A wearable arm support has a mast that slides on its back column to suit the wearer. Design the piece that joins the two.

Datum: the middle of the column tube's rear face, at its top end.
- Tube: 30 wide, 20 deep, 2 mm wall. It must not be drilled here, as it is bent most at this place.
- Two clamp bars lie across the tube's front, 8 and 40 mm down. Each has M4 screws at ±19 mm, coming from the front.
- Mast: its face lies 17.5 mm behind the datum. It has two slots at ±12.5 mm and is held by four M5 screws, in rows 16 mm apart. A second mounting position 32 mm higher is wanted.
- The column's shell has an opening 36.6 mm wide, from 62.3 to 1.7 mm down. Inside it there is 60 mm of width.

Loads: 95 N m tipping forward, and 196 N down the tube, plus about 50 N of weight. One a product, 100 a year.

Drilling is ruled out, so the seat grips the tube. Two feet, 46 mm wide, stand on its rear face at the clamp bars and reach 3 mm down its sides, in a channel 30.3 mm wide. That stops the seat from turning. A small hook over the tube's top end takes the downward load, so it does not depend on friction alone.

The clamps are 32 mm apart, so 95 N m pulls one with about 3 kN, or 1.5 kN a screw. An M4 tightened to 2 N m holds about 2.5 kN. The threads run through 11 mm of 7075-T6.

The part that passes through the shell is 36 × 60 mm. Between and below the feet it is cut back to a 7 mm plate. Eight M5 threads at ±12.5 mm give the mast its two positions, 32 mm apart.

It is milled from plate, feet first, then turned over in soft jaws for the mast's face, and black anodised.

The part in FreeCAD (millimetres):

```python
"""Mast seat. Its two feet straddle the column's tube, here called the core, and a hook hangs on the tube's top end.
x runs to the wearer's right, y up the tube and z backward; the brief's datum lies at (0, 45, -17)."""

import FreeCAD as App
import Part
from FreeCAD import Vector

LEFT, RIGHT = -1, 1
SIDE = {LEFT: "left", RIGHT: "right"}
PITCH = {2.5: 0.45, 3: 0.5, 4: 0.7, 5: 0.8, 8: 1.25}
SEAM = 0.3
CORE_W, CORE_D, CORE_WALL, CORE_DEPTH = 30, 20, 2, 27
CORE_ENDS = (50, 45)
CLAMPS = (5, 37)
CLAMP_W = 46
CLAMP_SCREW = 19
CLAMP_EAR = 8
CLAMP_LIP = 3
SEAT_W = 36
SEAT_Y = (-17, 43)
SEAT_T = 7
SEAT_FACE = 0.5
SEAT_FOOT = 12
MAST_SLOT_X = 12.5
MAST_SCREWS = (-11, 5)
MAST_SPARES = (21, 37)


def oblong(x0, x1, y0, y1, z0, z1, r=0):
    """A box between two corners, its upright edges rounded to r."""
    box = Part.makeBox(x1 - x0, y1 - y0, z1 - z0, Vector(x0, y0, z0))
    if not r:
        return box
    uprights = [e for e in box.Edges if abs(e.CenterOfMass.z - (z0 + z1) / 2) < 1e-3]
    return box.makeFillet(r, uprights)


def bore(shape, d, z0, z1, spots):
    return shape.cut([Part.makeCylinder(d / 2, abs(z1 - z0), Vector(x, y, min(z0, z1))) for x, y in spots])


def tapped(shape, d, mouth, floor, spots):
    """A blind thread, drilled two pitches deeper."""
    shape = bore(shape, d, mouth, floor, spots)
    return bore(shape, d - PITCH[d], floor, floor - 2 * PITCH[d], spots)


CORE_BACK, CORE_FRONT = CORE_D / 2 - CORE_DEPTH, -CORE_D / 2 - CORE_DEPTH
CLAMP_SCREWS = [(side * CLAMP_SCREW, y) for y in CLAMPS for side in SIDE]

(lower, upper), half, top = CLAMPS, SEAT_FOOT / 2, CORE_ENDS[1] + CLAMP_LIP
block = oblong(-SEAT_W / 2, SEAT_W / 2, *SEAT_Y, CORE_BACK, SEAT_FACE, 4)
for ends in ((SEAT_Y[0], lower - half), (lower + half, upper - half)):
    block = block.cut(oblong(-SEAT_W, SEAT_W, *ends, CORE_BACK, SEAT_FACE - SEAT_T))
for ends in ((lower - half, lower + half), (upper - half, top)):
    block = block.fuse(oblong(-CLAMP_W / 2, CLAMP_W / 2, *ends, CORE_BACK - CLAMP_LIP, CORE_BACK + CLAMP_EAR, 4)).removeSplitter()
block = block.cut(oblong(-(CORE_W + SEAM) / 2, (CORE_W + SEAM) / 2, SEAT_Y[0], top, CORE_FRONT, CORE_BACK))
block = block.fuse(oblong(-CLAMP_EAR, CLAMP_EAR, CORE_ENDS[1], top, CORE_BACK - CORE_WALL, CORE_BACK)).removeSplitter()
block = bore(block, 4, CORE_BACK - CLAMP_LIP, CORE_BACK + CLAMP_EAR, CLAMP_SCREWS)
block = tapped(block, 5, SEAT_FACE, SEAT_FACE - SEAT_T - 2, [(side * MAST_SLOT_X, y) for side in SIDE for y in MAST_SCREWS + MAST_SPARES])

result = block.removeSplitter()
Part.show(result)
```
